A transformer of up to 270 g sometimes has to stand on a 35 mm rail. Design the loose part between them. Datum: housing base z = 0, mid-depth y = 0.
- Housing: faces at y = ±16.5. Each has two slots, centred at x = ±20.3, 15.4 wide, z = 2.8 to 4.2, 5.5 deep. The ledges below them end at z = 1.2, with a ramp at the lip. A disc of 57 diameter, centred at x = 0, z = 31.5, stands 1 proud of each face; the clip must clear it.
- Rail: EN 60715, 34.7 to 35.3 wide, lips 1 mm thick, running along x; its mounting plate is 7.5 below the lips' top.
- It goes onto the housing and the rail by hand, and comes off both again.
- -5 to 50 °C.
- Two in each pack, one a spare: 200,000 a year.

Both joints are snaps, so one moulding in polycarbonate does everything round a 2.5 mm plate.

Upward, two fixed hooks reach 1 mm into the slots of one face. On the other, two ramped catches give about 0.6 mm as the plate bows. Fins on them lever them out.

Downward, one rail lip enters two jaws and pushes back a leaf spring, 12 wide and 1.1 thick, until the other lip passes a claw. From the jaws' back to the claw's tip is 35.6 mm, enough for the 35.3 rail. The leaf's leg slants 35°, so it rides up on the rail's edge and the whole U bends.

The foot ends 5.4 mm below the lips' top, clear of the mounting plate. Openings in the plate let the mould reach the claw and the leaf; side slides free the hooks and jaws.

The leaf presses with only about 2.5 N, so an upright rail needs end stops.

CAD program (build123d, mm):

```python
"""Rail clip. Four hooks catch in the housing's base slots; below, a claw and two jaws reach under the rail's lips, and a leaf spring keeps them there."""

from math import radians, tan
from build123d import *

DRAFT, PLAY = 0.6, 0.1
FOOT = (Align.CENTER, Align.MIN)
FACE = 16.5
LEDGE_TOP = 2.8
ROOT_R = 0.4
CLIP_W, CLIP_T, CLIP_HOLE, LAND = 50, 2.5, 12.5, 0.4
TAB_W, TAB_R, TAB_ROOT_R, TAB_NEAR, TAB_FAR = 24, 2, 1, -21.2, 25.3
HOOK_W, HOOK_T, HOOK_H, HOOK_REACH, CATCH_REACH, RAMP_H, FIN_T, FIN_H = 11.8, 1.6, 4, 1.1, 0.8, 4.7, 1, 5.8
CLAW_W, CLAW_H, CLAW_Y, CLAW_SLOT_W = 14.6, 7.9, -17.4, 16
LEAF_W, LEAF_T, LEAF_R, LEAF_TOP, HATCH_W, HATCH_NEAR, HATCH_FAR = 12, 1.1, 1, -0.8, 14, 15, 22.3
RAIL_W, RAIL_SLOT, RAIL_REACH, JAW_REACH = 35, 1.3, 1.2, 1.6  # DIN foot for rail 35 to EN 60715
JAW_X, JAW_W, JAW_T, LEAF_PRELOAD, LEAF_STROKE, LEAF_LEAN = 9.5, 4.6, 2.6, 0.55, 1.7, 35  # for rails of 34.7 to 35.3
CLIP_L = 2 * (FACE + PLAY + HOOK_T)
LIP_Z, RAIL_EDGE = -CLIP_T - RAIL_SLOT, CLAW_Y + PLAY + RAIL_W


def drafted(part, amount, angle=DRAFT, mode=Mode.ADD):
    """Extrudes the part's open sketch, with walls that lean in by the angle."""
    plane = part.pending_face_planes[0]
    prisms = extrude(amount=amount, mode=Mode.PRIVATE).solids()
    lean = angle if amount > 0 else -angle
    add([p.draft(p.faces() - p.faces().filter_by(plane), plane, lean) for p in prisms], mode=mode)


def finger(x, width, *profile):
    """A hook of the rail clip from its side profile; its ends lean in, away from the plate."""
    with BuildPart() as hook:
        with BuildSketch(Plane.YZ.offset(x)):
            Polygon(*profile, align=None)
        extrude(amount=width / 2, both=True)
        draft(hook.faces().filter_by(Axis.X), Plane.XY, DRAFT if hook.part.center().Z > 0 else -DRAFT)
    return hook.part


def hook_throats(length):
    """The room for the housing's ledges under the two hooks of one side."""
    with BuildPart() as throats:
        with BuildSketch(Plane.YZ.offset(CLIP_W / 2 - HOOK_W)) as section:
            Rectangle(CLIP_L - 2 * HOOK_T, LEDGE_TOP + PLAY, align=FOOT)
            chamfer(section.vertices().group_by(Axis.Y)[0], ROOT_R)
            Rectangle(CLIP_L - 2 * (HOOK_T + 2 * HOOK_REACH), HOOK_H, align=FOOT, mode=Mode.SUBTRACT)
        drafted(throats, length, -DRAFT)
    return throats.part


def foot_throats(length):
    """At +x, the room for the rail's lip in the jaw, whose back ends the stroke, and the room inside the leaf spring."""
    with BuildPart() as throats:
        with BuildSketch(Plane.YZ.offset(JAW_X - JAW_W / 2)) as section, Locations((RAIL_EDGE + LEAF_STROKE, LIP_Z)):
            Rectangle(LEAF_STROKE + JAW_REACH + LAND, RAIL_SLOT, align=(Align.MAX, Align.MIN))
            chamfer(section.vertices().group_by(Axis.X)[-1], 2 * PLAY)
        drafted(throats, length, -DRAFT)
        with BuildSketch(Plane.YZ) as section, Locations((HATCH_FAR - PLAY, LEAF_T - CLAW_H)):
            Rectangle(TAB_FAR - HATCH_FAR - LEAF_T, CLAW_H - CLIP_T - LEAF_T, align=Align.MIN)
            fillet(section.vertices().group_by(Axis.X)[-1], LEAF_R)
        drafted(throats, length + JAW_X, -DRAFT)
    return throats.part


def leaf_spring():
    """A U that hangs from the far tab; its slanted leg rides up on the rail's edge, so that the whole U bends"""
    near, far = RAIL_EDGE - LEAF_PRELOAD, TAB_FAR - PLAY / 2
    foot = near + (CLAW_H - CLIP_T) * tan(radians(LEAF_LEAN))
    knee, heel = (LEAF_T * tan(radians(bend / 2)) for bend in (LEAF_LEAN, 90 - LEAF_LEAN))
    with BuildPart() as leaf:
        with BuildSketch(Plane.YZ) as section:
            Polygon((near, LEAF_TOP), (near, -CLIP_T), (foot, -CLAW_H), (far - PLAY / 2, -CLAW_H), (far, -CLIP_T),
                    (HATCH_FAR, -CLIP_T), (HATCH_FAR, LEAF_T - CLAW_H), (foot + heel, LEAF_T - CLAW_H),
                    (near + LEAF_T, knee - CLIP_T), (near + LEAF_T, LEAF_TOP), align=None)
            fillet(section.vertices().group_by(Axis.Y)[1].sort_by(Axis.X)[0], LEAF_R)
            fillet(section.vertices().group_by(Axis.Y)[0], LEAF_R + LEAF_T)
        extrude(amount=LEAF_W / 2, both=True)
        draft(leaf.faces().filter_by(Axis.X), Plane.XY, -DRAFT)
    return leaf.part


end = CLIP_L / 2
tip, catch = end - HOOK_T - HOOK_REACH, end - HOOK_T - CATCH_REACH
with BuildPart() as clip:
    with BuildSketch() as plate:
        with Locations((0, TAB_NEAR)):
            RectangleRounded(TAB_W, TAB_FAR - TAB_NEAR, TAB_R, align=FOOT)
        Rectangle(CLIP_W, CLIP_L)
        fillet(plate.vertices().sort_by_distance((0, 0))[:4], TAB_ROOT_R)
        Circle(CLIP_HOLE / 2, mode=Mode.SUBTRACT)
    drafted(clip, -CLIP_T)
    with BuildSketch():
        with Locations((0, CLAW_Y)):
            Rectangle(CLAW_SLOT_W, RAIL_REACH + 2 * PLAY, align=FOOT)
        with Locations((0, HATCH_NEAR)):
            Rectangle(HATCH_W, HATCH_FAR - HATCH_NEAR, align=FOOT)
    drafted(clip, -CLIP_T, mode=Mode.SUBTRACT)
    # Fixed hooks at the near end, ramped ones with a release fin at the far end; they give 0.6 as the plate bows
    for x in ((HOOK_W - CLIP_W) / 2, (CLIP_W - HOOK_W) / 2):
        add(finger(x, HOOK_W, (-tip, 0), (-end, 0), (PLAY - end, HOOK_H), (-tip - LAND, HOOK_H), (-tip, HOOK_H - LAND)))
        add(finger(x, HOOK_W, (catch, 0), (end, 0), (end - PLAY, FIN_H), (end - PLAY - FIN_T, FIN_H),
                   (end - 2 * PLAY - FIN_T, RAMP_H), (catch, LEDGE_TOP + LAND)))
    throats = hook_throats(HOOK_W)
    with PolarLocations(0, 2):
        add(throats, mode=Mode.SUBTRACT)
    add(finger(0, CLAW_W, (TAB_NEAR + PLAY, -CLIP_T), (TAB_NEAR + 2 * PLAY, -CLAW_H), (CLAW_Y - 1, -CLAW_H),
               (CLAW_Y + RAIL_REACH, LIP_Z - 1), (CLAW_Y + RAIL_REACH, LIP_Z), (CLAW_Y + PLAY, LIP_Z), (CLAW_Y + PLAY / 2, -CLIP_T)))
    # One lip goes into the jaws and is pushed against the leaf until the other passes the claw
    nose, back = RAIL_EDGE - JAW_REACH, RAIL_EDGE + LEAF_STROKE + JAW_T
    for x in (-JAW_X, JAW_X):
        add(finger(x, JAW_W, (nose, -CLIP_T), (nose, LIP_Z - 1), (back - JAW_T, -CLAW_H), (back - PLAY, -CLAW_H), (back, -CLIP_T)))
    add(leaf_spring())
    throats = foot_throats(CLIP_W / 2)
    add([throats, throats.mirror(Plane.YZ)], mode=Mode.SUBTRACT)

result = clip.part
```
